A depth camera must look forward and upward over a cutter's ring. Design what holds it. Origin: centre of the ring's root, on its flat top. X is forward, Z up.

The root's top is 26 × 50 (X × Y). It has a raised pad, 20.8 × 30 × 2.5, and two M2.5 brass threads at Y ±19.5, reached from above.

The camera is 42 × 42 × 23 and weighs 60 g. The centre of its back belongs at X −2, Z 48.5, and its view rises 42° above the X axis. Two M3 threads, 4.5 deep, lie in its back at Y ±10; the screws are M3 × 6. It should not twist if someone knocks it.

Allow a sideways tug of 10 N on the lead, which leaves the camera's +Y side 9 mm in front of its back. The place is sunny and damp, and the yearly number is 1,000.

The tug is small: 10 N at 54.5 mm, where the lead leaves the camera, held by screws 39 mm apart, loads each with 14 N. A hollow post with 2.5 mm walls does it. It is moulded in ASA, which stands sun and damp.

The post covers the root's 26 × 50 and is open below, where it fits over the pad with 0.1 mm on either side in X. Its fixing screws lie at the bottom of two Ø5 tubes that also guide the driver. Above 40 mm the post narrows to 32 mm.

Its top is cut at the camera's angle. Two cheeks about 3 mm thick remain beside the camera's lower edge, 42.6 apart, and stop it twisting. The M3 screws go in from behind, so the back wall has two windows, 6.6 × 12, in line with them. One slide forms the windows. The slanted screw holes are drilled afterwards, since they lie across the mould's opening.

The part in build123d (millimetres):

```python
"""Camera bracket. The brief's origin, on the root's top, lies at X 71, Z -25 here."""

import math
from build123d import *

CLEARANCE = {2: 2.4, 2.5: 2.9, 3: 3.4, 4: 4.5, 5: 5.5, 6: 6.6, 8: 9}
MOULD_DRAFT, CORE_DRAFT, LEAD_DRAFT = 1, 0.6, 3  # in degrees: usual, on long cores, and on lead-ins and shut-offs
SHELL, SHELL_RIB, SHELL_FILLET = 2.5, 1.8, 1.2  # the walls, the screw tubes' walls and the inner fillets
BODY_END = 58
RING_CENTRE = 145
ROOT_TOP = -25
POST, POST_CORNER, POST_SHOULDER, POST_HEAD, POST_HOLE = (26, 50), 4, 15, 32, 5
POST_SCREW_SPAN = 39
POST_MIDDLE = BODY_END + POST[0] / 2
POST_SCREWS = [(POST_MIDDLE, side * POST_SCREW_SPAN / 2) for side in (-1, 1)]
CAMERA = (42, 42, 23)
CAMERA_TILT = 42
CAMERA_SEAT = (69, 23.5)
CAMERA_SCREWS = 20
CAMERA_PLAY, CAMERA_WINDOW = 0.6, (6.6, 12)  # the windows pass the camera's screws
LOW = (Align.CENTER, Align.CENTER, Align.MIN)
HIGH = (Align.CENTER, Align.CENTER, Align.MAX)


def polar(radius, angle):
    return radius * math.cos(math.radians(angle)), radius * math.sin(math.radians(angle))


def frame(origin, z, x):
    return Location(Plane(origin=origin, z_dir=z, x_dir=x))


def lean(depth, angle=MOULD_DRAFT):
    """How far a drafted face moves over this depth."""
    return depth * math.tan(math.radians(angle))


def drafted(outline, start, end, angle=MOULD_DRAFT):
    """A flat outline, drawn from one height to another; it narrows on the way."""
    way, solids = (0, 0, end - start), []
    for face in (Pos(0, 0, start) * outline).faces():
        with BuildPart() as solid:
            extrude(face, amount=abs(end - start), dir=way)
            draft(solid.faces().sort_by(Axis.Z)[1:-1], Plane(origin=(0, 0, start), z_dir=way), angle)
        solids += solid.solids()
    return Part(solids)


def from_below(points):
    return [Pos(*p) * Rot(180, 0, 0) for p in points]


CAMERA_AT = frame((CAMERA_SEAT[0], 0, CAMERA_SEAT[1]), (polar(1, CAMERA_TILT)[0], 0, polar(1, CAMERA_TILT)[1]), (0, 1, 0))


def post_skin(wall=0):
    """The post, its shoulders and the head under the camera; with a wall, the room in them."""
    head, shoulder, top = POST_HEAD / 2 - wall, POST_SHOULDER - wall, CAMERA_SEAT[1] + CAMERA[1] / 2
    with BuildPart() as skin:
        with BuildSketch(Plane.XY.offset(ROOT_TOP)):
            with Locations((POST_MIDDLE, 0)):
                RectangleRounded(POST[0] - 2 * wall, POST[1] - 2 * wall, POST_CORNER - wall / 2)
        extrude(amount=top - ROOT_TOP, taper=MOULD_DRAFT)
        with BuildSketch(Plane.YZ):
            Polygon((head, shoulder), (POST[1], shoulder), (POST[1], top), (head - lean(top - shoulder), top), align=None)
            mirror(about=Plane.YZ)
        extrude(amount=RING_CENTRE, mode=Mode.SUBTRACT)
        with BuildSketch(Plane(CAMERA_AT).offset(-wall) * Rot(90, 0, 0)):  # two cheeks are left beside the camera's lower edge
            seat = (CAMERA[0] + CAMERA_PLAY) / 2 + wall
            Polygon((-seat, 0), (seat, 0), (seat + lean(CAMERA[1], LEAD_DRAFT), CAMERA[1]), (-seat - lean(CAMERA[1], LEAD_DRAFT), CAMERA[1]), align=None)
        extrude(amount=CAMERA[1], both=True, mode=Mode.SUBTRACT)
    return skin.part


def post_room():
    """Cored from below, and clear of the two screws' tubes."""
    deep = POST_SHOULDER - ROOT_TOP
    with BuildPart() as room:
        add(post_skin(SHELL))
        fillet([e for e in room.edges() if e.bounding_box().min.Z > ROOT_TOP + 1], SHELL_FILLET)
        with Locations(*[(x, y, ROOT_TOP) for x, y in POST_SCREWS]):
            Cone(POST_HOLE / 2 + SHELL_RIB, POST_HOLE / 2 + SHELL_RIB + lean(deep, CORE_DRAFT), deep, align=LOW, mode=Mode.SUBTRACT)
    return room.part


def camera_screw_seats():
    return [CAMERA_AT * at for at in from_below([(side * CAMERA_SCREWS / 2, 0, -SHELL) for side in (-1, 1)])]


def camera_windows():
    """In the post's back, where the line of each camera screw leaves it."""
    back = BODY_END + lean(POST_SHOULDER - ROOT_TOP) + SHELL / 2
    with BuildSketch() as windows:
        with Locations((0, CAMERA_SEAT[1] - lean(CAMERA_SEAT[0] - back, CAMERA_TILT))):
            with GridLocations(CAMERA_SCREWS, 0, 2, 1):
                SlotOverall(*CAMERA_WINDOW[::-1], rotation=90)
    return Plane.YZ * drafted(windows.sketch, BODY_END - SHELL, BODY_END + 2 * SHELL)


def bracket_moulding():
    deep = POST_SHOULDER - ROOT_TOP - SHELL
    with BuildPart() as piece:
        add(post_skin())
        add(post_room(), mode=Mode.SUBTRACT)
        with Locations(*[(x, y, ROOT_TOP + SHELL) for x, y in POST_SCREWS]):
            Cone(POST_HOLE / 2, POST_HOLE / 2 + lean(deep, CORE_DRAFT), deep, align=LOW, mode=Mode.SUBTRACT)
            Cylinder(CLEARANCE[2.5] / 2, SHELL, align=HIGH, mode=Mode.SUBTRACT)
        add(camera_windows(), mode=Mode.SUBTRACT)
    return piece.part


with BuildPart() as piece:
    add(bracket_moulding())
    with Locations(*camera_screw_seats()):
        Cylinder(CLEARANCE[3] / 2, SHELL, align=HIGH, mode=Mode.SUBTRACT)

result = piece.part
```
